This part carries up to four objectives under a microscope and brings each in turn into the light path, by finger. It turns on a 6 mm shoulder screw, 12 mm long with a head 10 mm across, against a fixed disc 64 mm in diameter. The disc's face is the datum. The light's axis crosses the turning axis 46 mm above it, at 18°, and every objective stands on a 15 mm extension ring, which must seat 65 mm from that crossing. Rings and objectives have the standard thread of 20.32 mm, 36 to the inch and 4.5 mm long; the rings are 23 mm across at the seat and the objectives 24 mm. Each objective needs 14 mm clear for light. A sprung ball, 2.5 mm across, presses down from the disc with 6 N at 28 mm radius, above the objective in use. One per microscope, 100 a year.

Everything follows from the crossing point. Four sockets, 90° apart, lean 18° from the turning axis and aim at it, so whichever is turned under the light stands in line with it. At 65 mm the seats lie 65 x sin 18° = 20 mm from the axis and 28 mm from each other, which leaves room between extension rings 23 mm across. The objectives, 24 mm across, stand 15 mm further out and so 35 mm from each other.

The underside is a cone of the same angle, so each 25 mm seat needs only a shallow cut. The cone lies 1.3 mm below the seats, which makes them flat all round. It curves away at their sides: at only 0.3 mm below, an extension ring would bear on two arcs, about a third of its face, with gaps of up to 0.7 mm between them. The thread is 6 mm deep, and a 15 mm hole carries the light on.

At 72 mm across, the knurled rim stands outside the disc for the fingers, and a 2 mm lip laps the disc's edge. Four shallow cones at 28 mm radius catch the ball. The hub is 11.9 mm thick under the 12 mm shoulder, so it turns with 0.1 mm of play.

Brass takes the fine threads cleanly and is chromed. The body is turned; each socket then gets its own tilted set-up.

The part in OpenSCAD (millimetres):

```openscad
// Turret.

$fn = 96;

TURRET_TILT = 18;
TURRET_DROP = 46;
SHOULDER = 65;
TURRET_D = 72;
RMS_D = 20.32;
DETENT_R = 28;
eps = 0.01;

// A cylinder along the z axis, from span[0] to span[1].
module boss(d, span) {
    translate([0, 0, span[0]])
        cylinder(d = d, h = span[1] - span[0]);
}

// A profile of [diameter, z], revolved about Z.
module turned(profile) {
    rotate_extrude($fn = 192)
        polygon([for (c = profile) [c[0] / 2, c[1]]]);
}

module sockets() {
    for (a = [0, 270, 180, 90])
        rotate([0, 0, a])
            translate([0, 0, TURRET_DROP])
                rotate([TURRET_TILT, 0, 0])
                    translate([0, 0, -SHOULDER])
                        children();
}

// The underside, far enough below the seats to leave them flat all round.
function cone(d) =
    [d, TURRET_DROP - SHOULDER / cos(TURRET_TILT) + d / 2 * tan(TURRET_TILT) - 1.3];

module detent(d = 2.4, depth = 0.7) {
    translate([0, 0, -depth])
        cylinder(r1 = 0, r2 = d / 2 * (depth + eps) / depth, h = depth + eps);
}

module turret() {
    difference() {
        turned([
            [6.05, 0], [TURRET_D - 7, 0], [TURRET_D - 7, 2], [TURRET_D - 1, 2],
            [TURRET_D, 1.5], cone(TURRET_D), cone(10.5), [10.5, -11.9],
            [6.05, -11.9]
        ]);  // rim knurled
        sockets() {
            union() {
                boss(25, [-5, 0]);
                boss(RMS_D, [-eps, 6]);
                boss(15, [0, 22]);
            }
        }
        for (a = [0, 90, 180, 270])
            rotate([0, 0, a])
                translate([DETENT_R, 0, 0])
                    detent();
    }
}

turret();
```
